The hoist of a parking crane stands on a welded I-beam that bridges two columns. This part is the upright wall between its flanges. Positions are from the beam's middle.
- Beam: 3,500 mm long and 300 mm high over two flanges, each 300 mm wide and 12 mm thick.
- Columns: centred 1,500 mm either way, under the lower flange.
- Hoist supports: on the upper flange at 940 and 1,330 mm either way. Together they bring 60 kN down on each side.
- Stiffening ribs meet both faces at those four places, and at 1,730 mm either way.
- Hoist gearmotor: bolted to a plate that is welded across the upper flange at 770 mm, on one side only, with no rib below. It twists the flange about the beam's length with up to 6.6 kN m.
- Nothing else passes through the beam.
- Indoor air, damp at times.
- One for each crane, 20 a year.

The flanges take the bending, and this wall has to carry the shear. Flanges of 12 mm in a 300 mm beam leave 276 mm between them, so the plate is 3,500 x 276 mm.

At 10 mm thickness the worst shear is 60,000 / (276 x 10) = 22 MPa. Its height is under 28 times its thickness, so with ribs under every hoist support it has no tendency to buckle.

The gearmotor's plate needs ribs under it too. With none there, the twist would bend this wall across its thickness. Even if 1,000 mm of its length shared the load, the stress would be 6,600,000 / (1,000 x 10² / 6) = 396 MPa, and S355 yields at 355 MPa. So one more pair is asked of the ribs' designer, at 770 mm under that plate: one rib on each face of this wall, 145 x 276 mm and 10 mm thick like the others. The others are welded to this wall only. These must be welded to both flanges too, or the twist would lift the upper flange off one of them. Ribs and wall then take the twist together across the beam's 300 mm, at 6,600,000 / (10 x 300² / 6) = 44 MPa. The beam must not carry the hoist without them. They meet this wall's flat faces, so it needs no slot or hole for them.

It is laser-cut from S355 plate as a plain rectangle. There are no holes, because no cable or bolt has to pass and each one would only take away shear area. The long edges are left as cut, since fillet welds to the flanges cover them. It is painted as part of the finished beam.

The part in FreeCAD (millimetres):

```python
"""Beam web, drawn lying flat about its middle: X runs along the beam, and Y is up in the finished beam."""

import FreeCAD as App
import Part
from FreeCAD import Vector

BEAM_L = 3500
BEAM_H = 300
FLANGE_T = 12
WEB_T = 10

WEB_H = BEAM_H - 2 * FLANGE_T

result = Part.makeBox(BEAM_L, WEB_H, WEB_T, Vector(-BEAM_L / 2, -WEB_H / 2, -WEB_T / 2))
Part.show(result)
```
